- Guides the compression spring that throws a switch over dead centre. Datum: the axis of the toggle pin at one end.
- Toggle pin: 5.8 mm in diameter, with 2.2 mm between its collar and its clip for the rod.
- Anchor pin: 4 mm, fixed and parallel to the toggle pin. The distance between the two axes is 39 mm at dead centre, 48.7 mm at "off" and 50.6 mm if the crank overruns.
- Spring: 13 mm outside, 9 mm inside. At dead centre it must be 28.5 mm long and gives 220 N.
- A washer, 1.5 mm thick with a 9 mm bore, slides on the rod between spring and anchor pin.
- At dead centre a wall leaves 57 mm of length from the toggle pin.
- Dry cabinet; 3,000 a year.

The rod must seat one end of the spring, keep its coils in line, and slide past the anchor pin. A flat piece does all three, so it is laser cut from 2 mm S235 and zinc plated.

**Shoulder.** It stands 7 mm from the toggle pin: 39 − 7 − 2 − 1.5 leaves the 28.5 mm that the spring needs at dead centre. The head is 13 mm wide, like the spring, and gives the end coil two ledges of 2.2 × 2 mm. The spring's 2 mm wire covers 8 mm² of them, which makes 220/8 ≈ 28 MPa.

**Blade.** It is 8.6 mm wide. With its thickness that makes 8.8 mm across the corners, just inside the 9 mm bore of spring and washer. The spring's force passes from the shoulder to the toggle pin, so the blade only guides.

**Slot.** It is 4.3 mm wide for the 4 mm anchor pin, and runs from 36.5 to 53 mm. The pin's edges reach 37 mm at dead centre and 52.6 mm in an overrun, so it never strikes an end. A 3 mm bridge closes the slot, and the rod ends at 56 mm, short of the wall.

CAD program (OpenSCAD, mm):

```openscad
// Toggle rod. Guides the toggle spring; its slot runs on the anchor pin

$fn = 96;

TOGGLE_PIN_D = 5.8;
ANCHOR_D = 4;
ROD_T = 2;
ROD_SHOULDER = 7;
ROD_SLOT = [36.5, 53];
ROD_END = 56;

HEAD_X = -5.5;
HEAD_HALF = 6.5;
HEAD_R = 6;

function span(half, middle = 0) = [middle - half, middle + half];

// A rounded rectangle between the given limits.
module block(x, y, r) {
    offset(r = r)
        translate([x[0] + r, y[0] + r])
            square([x[1] - x[0] - 2 * r, y[1] - y[0] - 2 * r]);
}

// The wide end around the toggle pin, square at the shoulder.
module head() {
    hull() {
        for (y = span(HEAD_HALF - HEAD_R))
            translate([HEAD_X + HEAD_R, y])
                circle(r = HEAD_R);
        translate([0.5, -HEAD_HALF])
            square([ROD_SHOULDER - 0.5, 2 * HEAD_HALF]);
    }
}

linear_extrude(height = ROD_T)
    difference() {
        union() {
            head();
            block([0, ROD_END], span(4.3), r = 4);
        }
        block(ROD_SLOT, span(ANCHOR_D / 2 + 0.15), r = 2);
        circle(d = TOGGLE_PIN_D + 0.2);
    }
```
